Design the floor of a 25.5 kg benchtop laboratory instrument, 1,500 a year. It carries the inner frame, joins the end walls and takes an M4 earth stud.

Datum: x from the centreline, y back from the cover's front edge, z up from the floor's top face.

- Four legs, 16 mm across with M6 threads, stand at x ±108, y 27 and 117.
- End walls land at x ±80, y 15 and 377; an air duct at x ±74, y 170 and 360; a baffle at x ±45, y 152.5. All have M3 nuts.
- Earth stud: x 112, y 185.
- The cover is 390 long and 337 wide inside. Its sides end at z 18 and fix with M3 screws at z 31, y 60 and 330.
- The front panel's lower corners have an 18 mm radius, which the floor continues.
- Rubber feet with M4 screws go underneath.

Spilled water or ethanol may reach it.

The floor has to carry weight, conduct to earth and give the cover something to screw to. One sheet of 2 mm galvanised steel, lasered and bent into a U, does all three. The zinc resists spills and leaves bare metal for the earth stud.

The sides rise 43 mm above the floor, so they lap the cover by 25 mm, with the screw line about midway. They stand 337 mm apart outside, to fit within the cover. The bends have a 16 mm inner radius, which gives the 18 mm outside that the front panel asks for.

Two millimetres hold only four M3 threads, so the side holes are 4.2 mm for self-clinching nuts, and the foot holes 5.4 mm for M4 ones. Leg holes are 6.6 mm, which lets the frame above set the legs' positions. The feet sit at x ±135, y 40 and 350, a stance of 270 x 310 mm. Evenly shared, each carries 63 N.

The part in OpenSCAD (millimetres):

```openscad
// Base. Here z = 0 is the bench under the feet, 12 mm below the floor's top face.

$fn = 96;

W = 340;
FOOT_H = 10;
REAR = 390;
CORNER = 18;
THIN = 1.5;  // sheet gauges
THICK = 2;
FLOOR = FOOT_H + THICK;
SIDE = W / 2 - THIN;  // inner face of the cover
BASE_LEG = 55;
BULKHEAD_Y = 2;
FEET = grid(pm(135), [40, 350]);
WALL_SCREW_X = pm(80);
WALL_SCREW_IN = 13;
BASE_SCREWS = grid([60, 330], [43]);  // y, z
CLINCH_3 = 4.2;  // hole diameters
CLINCH_4 = 5.4;
BAY = 72;
POSTS = grid(pm(108), pm(45, BAY));
DUCT_X = 63;
DUCT_Y = 139.5;
DUCT_SCREWS = grid(pm(DUCT_X + 11), [170, 360]);
BAFFLE_SCREWS = grid(pm(45), [DUCT_Y + 13]);
WALL_SCREWS = grid(WALL_SCREW_X, [BULKHEAD_Y + WALL_SCREW_IN, REAR - WALL_SCREW_IN]);
BASE_STUD = [112, 185];
CLEAR_3 = 3.4;
CLEAR_6 = 6.6;
eps = 0.01;

function grid(xs, ys) = [for (x = xs, y = ys) [x, y]];
function pm(half, middle = 0) = [middle - half, middle + half];

// Area between the legs, down to a floor with corners of radius r.
module trough(r, top) {
    x = SIDE - CORNER;
    z = FOOT_H + CORNER;
    hull() {
        for (side = [-1, 1])
            translate([side * x, z]) circle(r);
        translate([-x - r, z]) square([2 * (x + r), top - z]);
    }
}

// Sheet bent up into a leg at each side.
module sheet() {
    translate([0, REAR, 0])
        rotate([90, 0, 0])
            linear_extrude(REAR)
                difference() {
                    trough(CORNER, BASE_LEG);
                    trough(CORNER - THICK, BASE_LEG + eps);
                }
}

module floor_holes(d, places) {
    for (p = places)
        translate([p[0], p[1], FOOT_H - eps])
            cylinder(d = d, h = THICK + 2 * eps);
}

module side_holes(d, places) {
    for (p = places)
        translate([0, p[0], p[1]])
            rotate([0, 90, 0])
                cylinder(d = d, h = 2 * (SIDE + eps), center = true);
}

difference() {
    sheet();
    floor_holes(CLINCH_4, FEET);
    floor_holes(4, [BASE_STUD]);
    floor_holes(CLEAR_6, POSTS);
    floor_holes(CLEAR_3, concat(DUCT_SCREWS, BAFFLE_SCREWS, WALL_SCREWS));
    side_holes(CLINCH_3, BASE_SCREWS);
}
```
